A bottom roller carries a tracked machine on its chain, and this is the part that turns. Distances are from the middle of its length and from its axis. The chain's two rails lie between 18 and 56 mm to each side; its pin bosses, 18 mm in radius, reach 58.5 mm and pass with their centres 87 mm from the axis. A fixed 34.8 mm shaft runs through on two pressed bushes, 42 mm outside and 34 long. A face seal of 62 mm diameter sits at each end, 11 mm of it on the turning side, and fixed collars begin at 70 mm. Frame parts lie 65 mm above the axis. On a ridge the roller takes 30 kN. It must guide the chain sideways and hold 70 cm³ of oil for life, in mud and grit. Yearly number: 3,000.

At 3,000 a year a forging pays for its dies, and the waist and flanges need not be cut from full bar. The steel is C45, so the treads can be induction-hardened against grit.

The treads have a 50 mm radius and run from 17 to 57.5 mm, just past the rails on both sides. Outer flanges of 61 mm radius guide the chain, and pass the pin bosses with 87 − 61 − 18 = 8 mm.

Inside, each end has a 62 mm cup, 10.5 mm deep, for its seal half, then a ground 42 mm seat for the bush. Between the seats the bore opens to 62 mm over 45 mm. Round the shaft that makes 93 cm³, enough for the oil with some air. The waist's 44 mm radius leaves 13 mm of wall there, which holds an M10 × 1 filler plug.

CAD program (CadQuery, mm):

```python
"""Roller shell."""

import cadquery as cq

BUSH_D = 42
BUSH_L = 34
CUP_D = 62
SEAL_HALF_L = 11
COLLAR_GAP = 1
CUP_DEPTH = SEAL_HALF_L - COLLAR_GAP / 2
PLUG_D = 10
CHAMBER_D, CHAMBER_LAND = 62, 2  # each wheel is filled for life, under vacuum, with 70 cm3 of SAE 30 oil
ROLLER_R, ROLLER_FLANGE_R, ROLLER_WAIST_R = 50, 61, 44
ROLLER_HALF = 69
TREAD_FROM, TREAD_TO = 17, 57.5


def both_ends(half):
    """A half section that is the same on both sides of z = 0."""
    return half + [(r, -z) for r, z in reversed(half)]


def seal_cup(half):
    """The bore of a roller or idler from a bush's seat to its end face."""
    floor = half - CUP_DEPTH
    return [(BUSH_D / 2, floor - 0.5), (BUSH_D / 2 + 0.5, floor), (CUP_D / 2, floor), (CUP_D / 2, half - 1), (CUP_D / 2 + 1, half)]


def chamber_half(half):
    """How far the oil chamber between the bushes reaches to each side."""
    return half - CUP_DEPTH - BUSH_L - CHAMBER_LAND


def flanged_tread(waist, tread, flange, half):
    """The outside of a roller from its waist to its end face."""
    return [(waist, TREAD_FROM - 7), (tread, TREAD_FROM), (tread, TREAD_TO), (flange - 1, TREAD_TO + 2), (flange, TREAD_TO + 3), (flange, half - 1.5), (flange - 1.5, half)]


ROLLER_OUTSIDE = flanged_tread(ROLLER_WAIST_R, ROLLER_R, ROLLER_FLANGE_R, ROLLER_HALF)

shell = (
    cq.Workplane("XZ")
    .polyline(both_ends(ROLLER_OUTSIDE + seal_cup(ROLLER_HALF)[::-1]))
    .close()
    .revolve(360, (0, 0, 0), (0, 1, 0))
    .cut(cq.Workplane("XY").cylinder(2 * chamber_half(ROLLER_HALF), CHAMBER_D / 2))
    .cut(cq.Workplane("YZ").circle(PLUG_D / 2).extrude(ROLLER_FLANGE_R))
)

result = shell
```
